A laser and its mirrors stand on a 20 mm aluminium bed, and four posts hold that bed 138 mm above a cabinet floor, directly over steel beams 40 mm wide. M8 screws come through floor and bed on each post's axis and reach 14 mm into it from either end. The worst-placed post carries about 190 N; what counts more is that the bed doesn't sway and tilt the beam, and that all four are the same height. Twenty are needed a year.

I make the post from 40 mm aluminium bar, as wide as the beam under it, so the whole foot has the beam beneath it and not just thin floor sheet. The bar is bought at finished diameter. The lathe only faces both ends to 138 mm and taps them M8, 20 mm deep, which leaves 6 mm beyond the screws.

The load hardly matters: 190 N on the tapped end's 1,150 mm² or so is under 0.2 MPa. Sway decides the thickness. With both ends held flat, one post resists sideways with 12EI/L³, about 40 kN/mm, so the posts add almost nothing to the movement of the beams below.

Facing in the lathe makes the ends square to the axis. Posts for one machine are faced to the same stop, so they add no twist of their own when the bed is screwed down. The welded floor may still be uneven: before the lower screws are tightened, any gap under a foot is filled with slotted shim, or the bed is pulled into the floor's twist. Anodising keeps them clean near the optics.

The model, in CadQuery:

```python
"""Bed post."""

import cadquery as cq

PITCH = {8: 1.25}
LEAD_IN = 0.5
PLINTH = 80
LOWER_H = 880
DECK_Z = PLINTH + LOWER_H
PAN_T = 2
BED_T = 20
BEAM_OVER_BED = 75
BED_POST_D = 40
BEAM_Z = 1195
BED_POST_L = BEAM_Z - BEAM_OVER_BED - BED_T - DECK_Z - PAN_T
POST_TAP = (8, 20)


def tap(body, face, d, depth):
    """Blind threads, with the core drilled three pitches deeper."""
    core = round(d - PITCH[d] + 0.01, 1)
    body = body.faces(face).workplane().hole(core, depth + 3 * PITCH[d])
    return body.faces(face).workplane().hole(d, depth)


post = (
    cq.Workplane("XY")
    .circle(BED_POST_D / 2)
    .extrude(BED_POST_L)
    .faces("<Z or >Z")
    .edges()
    .chamfer(LEAD_IN)
)
post = tap(post, "<Z", *POST_TAP)
post = tap(post, ">Z", *POST_TAP)

result = post
```
